Close the open side of a grease-filled gear case on a small vehicle's drive, and carry the gearmotor that drives the pinion inside. Measured from the wheel axis, the motor axis lies 54 mm ahead. The case's chamber has a radius of 47 mm round the wheel axis and 23 mm round the motor axis, inside a flat land. Counting lengths to the rear as positive, the case has 6.6 mm holes at (37, ±37) and (-47, ±37.5) mm and 6 mm dowels at (52.5, 0) and (-86, 0). The gearbox has a 70 mm body, a 40 h7 pilot 7 mm long and four M5 threads on a 52 mm circle. It weighs 4.4 kg with its motor, which is 100 mm across and starts 35 mm behind the gearbox's face. Peak pinion torque is 21 Nm. Steel plates leave a radius of 63 mm round the wheel axis. Left and right drives together need 2,400 a year.

The cover helps to set the gears' centre distance, so its accurate features are the 40.02 mm pilot bore and two reamed dowel holes 138.5 mm apart. I cut the outline from 8 mm 6061-T6 plate by laser and finish those holes in one set-up, so their spacing doesn't depend on the laser. Eight millimetres hold the whole 7 mm pilot.

Two of the case's screw holes lie only 38 mm from the motor axis, where the 70 mm gearbox leaves no room for a screw head. The cover is therefore tapped M6, and the screws come through the case from its far side. The gearbox screws enter from the gear side. Two of them lie under the case's land, so all four are countersunk flush. At peak torque each carries 21 / 0.026 / 4 = 200 N.

The shape is symmetrical about the line through both axes, so one part serves left and right. Flange sealant closes the joint.

The model, in build123d:

```python
"""Gear cover. Closes the gear case, which is packed with grease; the joint takes flange sealant."""

from collections import namedtuple
from math import acos, atan2, cos, degrees, radians, sin, sqrt, tan
from build123d import *

UP = (0, 0, 1)
DOWN = (0, 0, -1)
MODULE = 1.5
GEAR_TEETH = 54
PINION_TEETH = 18
MOTOR_Y = -MODULE * (GEAR_TEETH + PINION_TEETH) / 2
GEAR_COVER_T = 8
GEARBOX_PILOT = 40
GEARBOX_PCD = 52
CASE_R = 59
CASE_NOSE_R = 42
CASE_SCREWS, CASE_DOWELS = [(37, 37), (37, -37), (-47, 37.5), (-47, -37.5)], [(52.5, 0), (-86, 0)]
PITCH = {3: 0.5, 4: 0.7, 5: 0.8, 6: 1, 8: 1.25, 10: 1.5}
CLEARANCE = {3: 3.4, 4: 4.5, 5: 5.5, 6: 6.6, 8: 9}
TAP_DRILL = {3: 2.5, 4: 3.3, 5: 4.2, 6: 5, 8: 6.8, 10: 8.5}
Drilling = namedtuple("Drilling", "at along d depth tap tap_depth pitch sink ream", defaults=(0, 0, 0, 0, 0))


def through(at, along, size, thickness, pitch=None):
    """A thread through a wall; the tap runs on past it."""
    pitch, d = (pitch, size - pitch) if pitch else (PITCH[size], TAP_DRILL[size])
    return Drilling(at, along, d, thickness + 2.5 * pitch, size, thickness + 2.2 * pitch, pitch)


def clear(at, along, size, depth, sunk=False):
    """A clearance hole, countersunk for ISO 10642 if asked."""
    return Drilling(at, along, CLEARANCE[size], depth, sink=2.24 * size * sunk)


def reamed(at, along, d, depth, sink=0):
    return Drilling(at, along, round(d - 0.3, 1) if d < 13 else round(d) - 0.25, depth + 1, tap_depth=depth, sink=sink, ream=d)


def facing(at, way, x_dir=None):
    """A place whose z axis points that way."""
    return Plane(at, x_dir=x_dir, z_dir=way).location


def outline(points, plane=Plane.XY, radius=0):
    """A polygon; a third number at a corner is its own radius."""
    clockwise = sum(a[0] * b[1] - b[0] * a[1] for a, b in zip(points, [*points[1:], points[0]])) < 0
    with BuildSketch(plane) as sketch:
        Polygon(*[p[:2] for p in points][::-1 if clockwise else 1], align=None)
        for p in points:
            if r := p[2] if len(p) > 2 else radius:
                fillet(sketch.vertices().sort_by_distance((*p[:2], 0))[0], r)
    return sketch.sketch


def turned(profile):
    """A (radius, z) profile revolved about z."""
    with BuildPart() as part:
        revolve(outline(profile, Plane.XZ), Axis.Z)
    return part.part


def rod(at, way, d, length, draft=0):
    """A cylinder, or a cone that narrows by the draft, from a point along a direction."""
    return facing(at, way) * turned([(0, 0), (d / 2, 0), (d / 2 - length * tan(radians(draft)), length), (0, length)])


def drillings(holes):
    """What the drills, taps, reamers and countersinks take away."""
    cuts = []
    for h in holes:
        r, mouth = h.d / 2, (h.tap or h.ream or h.d) / 2
        profile = [(0, 0), (h.sink / 2, 0), (mouth, h.sink / 2 - mouth)] if h.sink else [(0, 0), (mouth, 0)]
        profile += [(mouth, h.tap_depth), (r, h.tap_depth)] * (mouth > r)
        cuts.append(facing(h.at, h.along) * turned([*profile, (r, h.depth), (0, h.depth + r / tan(radians(59)))]))
    return cuts


def polar(radius, angle, x=0, y=0):
    return x + radius * cos(radians(angle)), y + radius * sin(radians(angle))


def belt_outline(circles, plane=Plane.XY):
    """The outline round two circles (x, y, radius), joined by their tangents."""
    (x0, y0, r0), (x1, y1, r1) = circles
    way, open_by = degrees(atan2(y1 - y0, x1 - x0)), degrees(acos((r0 - r1) / sqrt((x1 - x0) ** 2 + (y1 - y0) ** 2)))
    with BuildSketch(plane) as sketch:
        with BuildLine():
            first = ThreePointArc(*[polar(r0, way + a, x0, y0) for a in (open_by, 180, -open_by)])
            second = ThreePointArc(*[polar(r1, way + a, x1, y1) for a in (-open_by, 0, open_by)])
            Line(first @ 1, second @ 0)
            Line(second @ 1, first @ 0)
        make_face()
    return sketch.sketch


GEARBOX_SCREWS = [polar(GEARBOX_PCD / 2, 45 + 90 * k) for k in range(4)]
DOWEL = (6, 16)
COVER_HOLES = {"gearbox": [clear((MOTOR_Y + x, y, GEAR_COVER_T), DOWN, 5, GEAR_COVER_T, True) for x, y in GEARBOX_SCREWS],
               "case": [through((*p, GEAR_COVER_T), DOWN, 6, GEAR_COVER_T) for p in CASE_SCREWS],
               "dowel": [reamed((*p, GEAR_COVER_T), DOWN, DOWEL[0] + 0.02, GEAR_COVER_T + 1) for p in CASE_DOWELS]}


def gear_cover_blank(hole=GEARBOX_PILOT - 2):
    with BuildPart() as part:
        extrude(belt_outline([(0, 0, CASE_R - 1), (MOTOR_Y, 0, CASE_NOSE_R - 1)]), amount=GEAR_COVER_T, dir=UP)
        add(rod((MOTOR_Y, 0, 0), UP, hole, GEAR_COVER_T), mode=Mode.SUBTRACT)
    return part.part


with BuildPart() as part:
    add(gear_cover_blank(GEARBOX_PILOT + 0.02))  # the gearbox's 40 h7 pilot
    add(drillings([h for holes in COVER_HOLES.values() for h in holes]), mode=Mode.SUBTRACT)

result = part.part
```
